Between the mains parts of a charger and the display board above them there must be a barrier. Positions in mm: x back from the case's front edge, y from the centreline, z from the table.
- Cover at least x 102 to 140, y ±36.
- Supports at z 25: the top of a thin wall at x 102, y -26 to 3, and two towers at (137.3, ±34) with spigots 4.6 across and 0.6 high.
- The parts above close down to z 25.6.
- Case walls at y ±40.2 and x 144; warm air must rise past the rear edge through a gap of 1.2 or more.
- A ribbon rises at x 97 and must stay clear.
- Flame-retardant, no fasteners, laid in by hand, 100,000 a year.

A flat sheet is enough, since the supports all lie at one height. I cut it from flame-retardant polycarbonate film, 0.5 mm thick, which leaves 0.1 mm under the parts that close over it. A steel-rule die cuts outline and holes in one stroke, and needs no mould.

The sheet runs from x 100 to 142.5 and is 79 mm wide. That covers the area asked for with a margin, keeps 2.5 mm from the ribbon's edge, and leaves about 1.5 mm at the rear for air.

Two 5 mm holes drop over the spigots with 0.2 mm all round and locate it without fasteners. The narrowest web, behind each hole, is 2.7 mm. Corners are rounded to 2 mm.

The part in CadQuery (millimetres):

```python
"""Insulator. Film between the mains parts and the display board; it lies on the thin wall at x 102 and round the spigots of the towers.
x and y are the case's; z 0 is the underside of the sheet, 25 above the table."""

import cadquery as cq

SHEET_X, SHEET_W, SHEET_T, SHEET_R, SHEET_HOLE = (100, 142.5), 79, 0.5, 2, 5
CAP_SCREWS = [(137.3, -34), (137.3, 34)]

sheet = (
    cq.Workplane("XY", origin=(sum(SHEET_X) / 2, 0, 0))
    .box(SHEET_X[1] - SHEET_X[0], SHEET_W, SHEET_T, centered=(True, True, False))
    .edges("|Z")
    .fillet(SHEET_R)
    .faces(">Z")
    .workplane(origin=(0, 0, 0))
    .pushPoints(CAP_SCREWS)
    .hole(SHEET_HOLE)
)

result = sheet
```
